Fitters need a way into the chest of an outdoor dinosaur figure, and this part closes it. Take the shoulder shaft's axis and the body's middle plane as datum. Two screws that hold the arms sit on the shaft, 163 mm to each side, with their heads facing straight down. Where the opening goes, the belly's skin is about 360 to 385 mm below the shaft. Its soft foam is about 48 mm thick in the cleft along the middle, and up to about 110 mm at the front corners, where the breast swells. A steel hoop runs in the belly's foam 85 mm behind the shaft and must stay covered. The torso's foam is moulded in left and right halves that meet on the middle plane, and the opening is formed in both. The cover hangs under the belly in view of visitors, carries only its own weight, and should come out without tools. Twenty a year.

The opening must let a driver go straight up to both screws. At 380 mm wide it reaches 190 mm to each side, past the screws at 163 mm. It runs from 175 mm ahead of the shaft to 25 mm behind it at its sides, so the hoop stays covered.

The cover is a plug of the same soft foam as the belly, moulded to carry on its outer surface. It needs no frame, hinge or screws. Front and rear ends each have a 12 mm barb, whose ledge lies at least 15 mm below the foam's inner face. Its upper side slopes, but takes off only 1.5 to 5.5 mm before the plug ends at the inner face. So the fitter squeezes the plug's ends together by about 25 mm to push it in from below, and the lower ledge then rests on the foam round the opening. A firm pull bends the barbs and brings it out.

The ledges lie 330 mm below the shaft at the sides, and drop 13 mm from there to the middle. At 345 mm the front ledge would meet the skin in the breast's cleft, and the belly's lip under it would thin from about 14 mm, 40 mm out, to nothing. The 15 mm between the two heights leave a lip of about 14 mm at the middle. The opening must match, so the torso's designer is asked to raise its ledges by 15 mm, from 345 to 330 mm below the shaft at the sides.

The end walls lean 4 degrees, so the plug is 200 mm long at its sides and about 227 mm in the middle. That lets the tools that form the opening in each torso half draw out.

The part in CadQuery (millimetres):

```python
"""Belly hatch, where it sits in the figure: x runs to the tail, z up from the ground, and the figure's left side is -y.
The shoulder shaft's axis is at x = -1000, z = 1850, and the body's middle plane is y = 0."""

import math
import cadquery as cq

BODY_ROWS = [
    (-1260, 2607, -1480, 1656, 486, 2, 2, 0, 0),
    (-1205, 2650, -1375, 1555, 505, 2, 2.1, 0, 0),
    (-1120, 2695, -1245, 1478, 515, 2, 2.2, -0.03, 0),
    (-950, 2745, -1050, 1462, 525, 2.1, 2.3, -0.06, 0),
    (-700, 2850, -750, 1470, 535, 2.2, 2.3, -0.1, 0),
    (-350, 2945, -330, 1410, 530, 2.2, 2.2, -0.1, 0),
    (20, 2995, 80, 1425, 480, 2.2, 2.1, -0.03, 0),
    (300, 2970, 380, 1520, 440, 2.2, 2, 0.05, 0),
    (600, 2930, 680, 1700, 395, 2.2, 2, 0.06, 0),
    (950, 2905, 950, 1890, 350, 2.1, 2, 0, 0),
    (1280, 2890, 1280, 2070, 305, 2, 2, 0, 0),
    (1650, 2895, 1650, 2245, 255, 2, 2, 0, 0),
    (2000, 2900, 2000, 2400, 210, 2, 2, 0, 0),
    (2300, 2920, 2300, 2490, 182, 2, 2, 0, 0),
    (2540, 2975, 2610, 2605, 158, 2, 2, 0, 0),
    (2880, 3120, 2970, 2785, 135, 2, 2, 0, 0),
    (3260, 3280, 3350, 3015, 112, 2, 2, 0, 0),
    (3650, 3405, 3720, 3170, 98, 2, 2, 0, 0),
    (4010, 3495, 4040, 3278, 85, 2, 2, 0, 0),
    (4260, 3497, 4225, 3328, 66, 2, 2, 0, 0),
    (4395, 3420, 4305, 3328, 46, 2, 2, 0, 0),
    (4428, 3330, 4352, 3302, 30, 2, 2, 0, 0),
    (4418, 3248, 4402, 3245, 8, 2, 2, 0, 0)]
BODY_MARKS = [
    (66, 118, (-1020, 2280), (-1045, 2130), (-1020, 1960)), (50, 160, (-1040, 2010), (-1010, 1930)),  # shoulder blade
    (-9, 24, (-1040, 2270), (-1020, 2130), (-975, 2040)),
    (-22, 75, (-1020, 1690), (-900, 1690)),  # armpit
    (-16, 36, (-1150, 2500), (-1175, 2290), (-1235, 2060), (-1250, 1860)),  # in front of the shoulder
    (34, 50, (-905, 2385), (-790, 2440)), (58, 60, (-690, 2462), (-520, 2488), (-300, 2515)), (26, 75, (-700, 2520), (-520, 2560), (-300, 2600)),  # roll over the flank
    (36, 210, (-620, 2110), (-590, 1960)),  # rib cage
    (62, 135, (-230, 2600), (-60, 2710), (250, 2770), (560, 2690), (700, 2480)),  # hip
    (30, 62, (-430, 2670), (-180, 2750), (120, 2800), (430, 2760), (650, 2600)),  # its crest
    (-16, 60, (-680, 2650), (-440, 2760), (-180, 2860), (120, 2915)),
    (-28, 260, (-60, 2000), (150, 2100)),  # under the thigh
    (-40, 28, (-715, 2370), (-625, 2245), (-565, 2110), (-545, 2020)),  # flank crease
    (16, 45, (-770, 2320), (-690, 2200), (-635, 2060)), (18, 45, (-415, 2360), (-430, 2080)),  # ribs beside it
    (-10, 24, (-820, 2250), (-745, 2100), (-705, 1960)),
    *[(rise, 22, (-815, z + 95), (-730, z + 20), (-600, z), (-460, z + 25), (-335, z + 140)) for z, rise in ((1722, 10), (1685, -7), (1650, 7))],  # belly folds
    *[(-14, 28, (x, 0, z), (x + 40, 250, z - 90), (x + 110, 370, z - 240)) for x, z in ((-1100, 2700), (-900, 2765), (-660, 2865), (-420, 2930))],
    (20, 24, (-1350, 480, 1958), (-1240, 495, 1945)),  # the throat's folds run out on the breast
    (24, 26, (-1420, 363, 1788), (-1312, 415, 1774), (-1240, 420, 1730)),
    (52, 135, (-1300, 215, 1625), (-1170, 245, 1570)), (-22, 48, (-1400, 0, 1580), (-1245, 0, 1478), (-1000, 0, 1462)),  # breast, and the cleft down its middle
    (-14, 40, (-1230, 410, 1690), (-1080, 380, 1620), (-960, 270, 1520)),
    (-26, 70, (-790, 0, 1470), (-800, 300, 1590)),  # behind the breast
    (14, 60, (-1100, 0, 2700), (-700, 0, 2850), (-350, 0, 2945), (20, 0, 2995), (600, 0, 2930), (1300, 0, 2890), (2200, 0, 2912)),  # spine
    (22, 35, (20, 0, 2995)),  # knob over the lifting eye
    (20, 110, (800, 2380), (1500, 2520), (2200, 2680), (2900, 2940)),  # tail muscle
    (-12, 35, (850, 2080), (1500, 2320), (2200, 2550), (2900, 2830))]  # edge of the belly scales
BODY_PEBBLES = [(5.4, 420, (-1130, 2050), (-620, 2050), (-1000, 2600), (-450, 2650), (100, 3000), (760, 2800), (760, 2350)),
                (-9, 330, (130, 2450), (180, 1800)), (-9, 110, (1130, 2950), (1130, 1950)), (-9, 40, (-1260, 2650), (-1470, 1700))]
BODY_SPANS = ((0, 9.42), (9.77, 11.33), (11.52, 13.29), (13.46, 21.99))  # the rows of torso and tail sleeves; the gaps let the tail bend, under its skin
FLANK_OUTLINE = [(-802, 2305, 70), (-720, 1895, 92), (-595, 1935, 170), (-480, 1905, 110), (-422, 2365, 70)]  # circles that the breathing panel's edge runs round
FLANK_CREASE = (-16, 30)
TORSO_SCALE = 38
PEBBLE, STATIONS = 0.07, 8  # roughness of the hide's scales, as a share of their width; the places along a scale that its corner may take
LEAST_PEBBLE, PEBBLE_SLOPE, PEBBLE_GROUND = 2, 0.3, 17  # the lowest pebble; the slope of its sides; the most degrees that the hide bends round it
FOAM_WALL = 55
SHUT_OFF = 4  # the lean of an opening's walls, where the halves of a mould shut
HATCH = (-1075, 200, 380, 1520, 12)  # x of its middle, length, width, z and depth of its barbs, which leave the belly a lip in the breast's cleft
TORSO_HOOPS = (-915, -110, 400, 870)
BACK_BOW_X = -490


class Random:
    """Chance numbers from a seed, by the Mersenne twister (MT19937)."""

    def __init__(self, seed):
        state = [19650218]
        for i in range(1, 624):
            state.append((1812433253 * (state[-1] ^ (state[-1] >> 30)) + i) & 0xFFFFFFFF)
        i = 1
        for k in range(1247):
            factor, term = (1664525, seed) if k < 624 else (1566083941, -i)
            state[i] = ((state[i] ^ ((state[i - 1] ^ (state[i - 1] >> 30)) * factor)) + term) & 0xFFFFFFFF
            i += 1
            if i == 624:
                state[0] = state[623]
                i = 1
        state[0] = 0x80000000
        self.state, self.index = state, 624

    def word(self):
        s = self.state
        if self.index == 624:
            for k in range(624):
                y = (s[k] & 0x80000000) | (s[(k + 1) % 624] & 0x7FFFFFFF)
                s[k] = s[(k + 397) % 624] ^ (y >> 1) ^ (0x9908B0DF if y & 1 else 0)
            self.index = 0
        y = s[self.index]
        self.index += 1
        y ^= y >> 11
        y ^= (y << 7) & 0x9D2C5680
        y ^= (y << 15) & 0xEFC60000
        return y ^ (y >> 18)

    def uniform(self, a, b):
        high, low = self.word() >> 5, self.word() >> 6
        return a + (b - a) * ((high * 67108864 + low) / 9007199254740992)


def bisect(values, x):
    """How many of the rising values are not above x."""
    low, high = 0, len(values)
    while low < high:
        middle = (low + high) // 2
        if x < values[middle]:
            high = middle
        else:
            low = middle + 1
    return low


def pairwise(items):
    items = list(items)
    return zip(items, items[1:])


def running(steps):
    """The running total of the steps, from 0."""
    totals = [0]
    for step in steps:
        totals.append(totals[-1] + step)
    return totals


def sind(a):
    return math.sin(math.radians(a))


def cosd(a):
    return math.cos(math.radians(a))


def polar(r, a, at=(0, 0)):
    return (at[0] + r * cosd(a), at[1] + r * sind(a))


def heading(a, b):
    return math.degrees(math.atan2(b[1] - a[1], b[0] - a[0]))


def along(line, x):
    """The second value of a line of pairs, where the first is x."""
    k = min(max(bisect([p[0] for p in line], x), 1), len(line) - 1)
    return mix(line[k - 1], line[k], (x - line[k - 1][0]) / (line[k][0] - line[k - 1][0]))[1]


def mix(a, b, t):
    return tuple(u + (v - u) * t for u, v in zip(a, b))


def cross(u, v):
    return (u[1] * v[2] - u[2] * v[1], u[2] * v[0] - u[0] * v[2], u[0] * v[1] - u[1] * v[0])


def normal_of(triangle):
    normal = cross(*[[v - u for u, v in zip(triangle[0], corner)] for corner in triangle[1:]])
    return tuple(v / math.hypot(*normal) for v in normal)


def row_at(rows, s):
    """The section at row number s, on curves that pass through the rows and never overshoot them."""
    k = min(int(s), len(rows) - 2)
    t = s - k
    step = lambda i: math.dist(rows[i][:5], rows[i + 1][:5])
    rate = lambda i: [(v - u) / step(i) for u, v in zip(rows[i], rows[i + 1])]
    slope = lambda i: [2 * p * q / (p + q) if p * q > 0 else 0 for p, q in zip(rate(max(i - 1, 0)), rate(min(i, len(rows) - 2)))]
    return tuple((1 + 2 * t) * (1 - t) ** 2 * a + t * t * (3 - 2 * t) * b + step(k) * t * (1 - t) * ((1 - t) * p - t * q)
                 for a, b, p, q in zip(rows[k], rows[k + 1], slope(k), slope(k + 1)))


def half_section(row, side, shares, inset=0):
    """Points on one side of a section, at shares of the way from its upper to its lower edge."""
    xa, za, xb, zb, width, upper, lower, egg, y = row
    keep = 1 - 2 * inset / math.hypot(xa - xb, za - zb)
    fine = []
    for k in range(61):
        c, s = math.cos(k * math.pi / 60), math.sin(k * math.pi / 60) * (k < 60)
        n = upper if c > 0 else lower
        r = (abs(c) ** n + s ** n) ** (-1 / n)
        x, z = mix((xb, zb), (xa, za), (1 + keep * r * c) / 2)
        fine.append((x, y + side * (width - inset) * r * s * (1 + egg * r * c), z))
    run = running(math.dist(a, b) for a, b in pairwise(fine))
    spots = [(min(bisect(run, f * run[-1]), 60) - 1, f * run[-1]) for f in shares]
    return [mix(fine[i], fine[i + 1], (d - run[i]) / (run[i + 1] - run[i])) for i, d in spots]


def distance_to(a, b, x, y, z):
    """From a point to the stroke between a and b."""
    u, v, w, x, y, z = b[0] - a[0], b[1] - a[1], b[2] - a[2], x - a[0], y - a[1], z - a[2]
    t = min(max((x * u + y * v + z * w) / (u * u + v * v + w * w or 1), 0), 1)
    return math.hypot(x - t * u, y - t * v, z - t * w)


def relief(marks, cell=50):
    """How far muscles, ridges and creases raise the hide, as a function of a point. Each cell of space lists the strokes that reach it."""
    cells = {}

    def reaching(i, j, k):
        if (i, j, k) not in cells:
            found = []
            for height, width, *line in marks:
                deep, line = len(line[0]) == 3, [p if len(p) == 3 else (p[0], 0, p[1]) for p in line]
                strokes = [(a, b) for a, b in zip(line, line[1:] or line) if distance_to(a, b, i * cell, j * cell * deep, k * cell) < 2.5 * width + cell]
                found += [(height, width, deep, strokes)] * bool(strokes)
            cells[i, j, k] = found
        return cells[i, j, k]

    def rise(point):
        x, y, z = point[0], abs(point[1]), point[2]
        return sum([height * math.exp(-(min([distance_to(a, b, x, y * deep, z) for a, b in strokes]) / width) ** 2)
                    for height, width, deep, strokes in reaching(round(x / cell), round(y / cell), round(z / cell))])
    return rise


def crest(rises, k, chance):
    """The station near k that lies on a ridge or in a crease; where the hide is plain, any of them."""
    half = STATIONS // 2
    near = [j for j in range(k - half + 1, k + half) if half <= j < len(rises) - half]
    return max(near, key=lambda j: abs(2 * rises[j] - rises[j - half] - rises[j + half]) + chance.uniform(0, 1) * (abs(j - k) < half - 1), default=k)


def scales(rows, size, side, marks, span, pebble):
    """One side of the hide as courses of scale corners, which keep to ridges and creases."""
    first, last = span
    fine = [first + (last - first) * k / 200 for k in range(201)]
    sections = [row_at(rows, s) for s in fine]
    run = running(math.hypot((math.dist(a[:2], b[:2]) + math.dist(a[2:4], b[2:4])) / 2, 0.7 * (a[4] - b[4])) for a, b in pairwise(sections))
    count, chance, courses = max(round(run[-1] / (0.87 * size)), 3), Random(len(rows)), []
    marked = relief(marks)
    for i in range(count + 1):
        k = min(bisect(run, run[-1] * i / count), 200) - 1
        s = fine[k] + (fine[k + 1] - fine[k]) * (run[-1] * i / count - run[k]) / (run[k + 1] - run[k])
        row = row_at(rows, s)
        girth = sum(math.dist(a, b) for a, b in pairwise(half_section(row, side, [j / 12 for j in range(13)])))
        n = max(round(girth / size), 4)
        shares = [0, *((j + 0.5) / n for j in range(n)), 1] if i % 2 and 0 < i < count else [j / n for j in range(n + 1)]
        if 0 < i < count:
            stations = [j / (STATIONS * n) for j in range(STATIONS * n + 1)]
            rises = [marked(p) for p in half_section(row, side, stations)]
            shares = [stations[crest(rises, round(share * STATIONS * n), chance)] for share in shares]
        points = half_section(row, side, shares)
        if 0 < i < count:
            ahead, raised = half_section(row_at(rows, s + 0.01), side, shares), []
            for j, p in enumerate(points):
                u = [b - a for a, b in zip(p, ahead[j])]
                v = [b - a for a, b in zip(points[j - 1], points[j + 1])] if 0 < shares[j] < 1 else (0, side * (1 - 2 * shares[j]), 0)
                normal = cross(u, v)
                outward = sum(a * (b - c) for a, b, c in zip(normal, p, mix(points[0], points[-1], 0.5)))
                rise = marked(p) * min(i / 2, (count - i) / 2, 1) + pebble * size * chance.uniform(-1, 1) * (0 < shares[j] < 1)
                raised.append(tuple(a + b * rise / math.copysign(math.hypot(*normal), outward) for a, b in zip(p, normal)))
            points = raised
        courses.append(points)
    return courses


def stitch(courses):
    """The triangles between neighbouring courses."""
    for a, b in pairwise(courses):
        sa, sb = (running(math.dist(p, q) for p, q in pairwise(c)) for c in (a, b))
        i = j = 0
        while i < len(a) - 1 or j < len(b) - 1:
            if j == len(b) - 1 or i < len(a) - 1 and (sa[i] + sa[i + 1]) / sa[-1] <= (sb[j] + sb[j + 1]) / sb[-1] + 1e-6:
                yield a[i], a[i + 1], b[j]
                i += 1
            else:
                yield a[i], b[j + 1], b[j]
                j += 1


def pebbled(courses, height):
    """The triangles between crisp courses, whose edges keep to the ridges. Where pebbles stand, the triangles rise in chance pairs to a crown.
    Pebbles keep off ridges and creases, and flatten toward the seam, so that they leave the mould."""
    facets, chance = {}, Random(len(courses))
    for a, b in pairwise(courses):
        i = j = 0
        while i < len(a) - 1 or j < len(b) - 1:
            on_a = j == len(b) - 1 or i < len(a) - 1 and math.dist(a[i + 1], b[j]) <= math.dist(a[i], b[j + 1])
            facets[a[i], a[i + 1] if on_a else b[j + 1], b[j]] = a[len(a) // 2][1] - a[0][1]
            i, j = i + on_a, j + (not on_a)
    edges = lambda corners: list(pairwise((*corners, corners[0])))
    across = {(v, u): corners for corners in facets for u, v in edges(corners)}
    while facets:
        corners, outward = facets.popitem()
        free = [edge for edge in edges(corners) if across.get(edge) in facets]
        shared = max(free, key=lambda edge: math.dist(*edge) * chance.uniform(1, 1.5), default=())
        pair = [corners, across[shared]] if shared else [corners]
        normal, middle = mix(normal_of(pair[0]), normal_of(pair[-1]), 0.5), mix(*(shared or corners[:2]), 0.5)
        rim = [edge for triangle in pair for edge in edges(triangle) if set(edge) != set(shared)]
        rise = height(middle) * min(1, 3 * abs(normal[1]))
        if rise < LEAST_PEBBLE or not shared or any(math.dist(normal, normal_of(across[edge])) > sind(PEBBLE_GROUND) for edge in rim if edge in across):
            yield corners
            continue
        del facets[pair[1]]
        rise = min(rise, *[PEBBLE_SLOPE * distance_to(*edge, *middle) for edge in rim])
        crown = tuple(u + v * math.copysign(rise, normal[1] * outward) for u, v in zip(middle, normal))
        yield from ((*edge, crown) for edge in rim)


def upright(rows, x):
    """The upright section at x."""
    steps = [k / 8 for k in range(8 * len(rows) - 15)] + [len(rows) - 1]
    fine = [row_at(rows, s) for s in steps]
    middle = row_at(rows, along([((r[0] + r[2]) / 2, s) for r, s in zip(fine, steps)], x))
    return (x, along([r[:2] for r in fine], x), x, along([r[2:4] for r in fine], x), *middle[4:])


def ring(row, inset=0, sides=8, side=-1):
    return half_section(row, side, [k / sides for k in range(sides + 1)], inset)


def wall_ring(rows, x, wall=FOAM_WALL):
    """The foam's inner face at x."""
    row = upright(rows, x)
    return ring(row, wall, 8) if row[4] > 250 else ring(row, wall - 10, 6 if row[4] > 170 else 4)


def facet(corners):
    """A flat face."""
    return cq.Face.makeFromWires(cq.Wire.makePolygon(corners, close=True))


def solid_of(polygons):
    return cq.Solid.makeSolid(cq.Shell.makeShell([facet(corners) for corners in polygons]))


def room(rings):
    """The solid inside rings that are given on one side and mirrored to the other."""
    others = [[(x, -y, z) for x, y, z in r] for r in rings]
    return solid_of([*stitch(rings), *stitch(others), *(rings[i] + others[i][-2:0:-1] for i in (0, -1))])


def lozenge(outline, width, y=0):
    """An outline in x and z, drawn across a width about y. It swells toward the seam in its middle, so that its walls lean."""
    edges = list(pairwise([*outline, outline[0]]))
    turn = math.copysign(90, sum(a[1] * b[0] - a[0] * b[1] for a, b in edges))
    normals = [heading(a, b) + turn for a, b in edges]
    swell = width / 2 * sind(SHUT_OFF) / cosd(SHUT_OFF)
    middle = [polar(swell / cosd((b - a) / 2), (a + b) / 2, p) for p, a, b in zip(outline, normals[-1:] + normals, normals)]
    return walled([[(x, y + k * width / 2, z) for x, z in (outline if k else middle)] for k in (-1, 0, 1)])


def walled(rings):
    """The solid inside flat rings whose edges are parallel."""
    loops = [list(pairwise([*corners, corners[0]])) for corners in rings]
    return solid_of([rings[0], rings[-1], *[(a, b, d, c) for near, far in pairwise(loops) for (a, b), (c, d) in zip(near, far)]])


def flank_edge(grown=0):
    """Corners round the breathing panel, so far outside its outline. Each side touches one of the outline's circles."""
    pitch = 12
    reach = lambda a: max(x * cosd(a) + z * sind(a) + r + grown for x, z, r in FLANK_OUTLINE)
    return [polar((reach(a + pitch) - reach(a) * cosd(pitch)) / sind(pitch), a + 90, polar(reach(a), a)) for a in range(-2, 358, pitch)]


def body_marks():
    return [*BODY_MARKS, (*FLANK_CREASE, *flank_edge(), flank_edge()[0])]


def torso_outside():
    """The torso's left half, which ends at y = 0."""
    courses = scales(BODY_ROWS, TORSO_SCALE, -1, body_marks(), BODY_SPANS[0], PEBBLE / 4)
    seam = [c[0] for c in courses] + [c[-1] for c in reversed(courses)]
    return solid_of([*pebbled(courses, relief(BODY_PEBBLES)), courses[0], courses[-1], seam])


def hatch_prism():
    """The hatch's outline, with a barb at each end."""
    x, length, width, level, barb = HATCH
    end = [(length / 2, level - 180), (length / 2, level), (length / 2 + barb, level), (length / 2, level + 120)]
    return lozenge([(x + u, z) for u, z in end] + [(x - u, z) for u, z in reversed(end)], width)


def torso_hollow():
    return room([ring(row_at(BODY_ROWS, s), FOAM_WALL + 10) for s in (1.2, 2)] + [wall_ring(BODY_ROWS, x) for x in sorted((*TORSO_HOOPS, BACK_BOW_X, -700, 100, 640, 1130))])


pieces = (
    cq.Workplane(obj=torso_outside())
    .intersect(hatch_prism(), clean=False)
    .cut(torso_hollow(), clean=False)
    .solids()
    .vals()
)
half = max(pieces, key=lambda s: s.Volume())  # without the crumbs that the hollow cuts loose

result = cq.Workplane(obj=half).union(half.mirror("XZ"), clean=False)
```
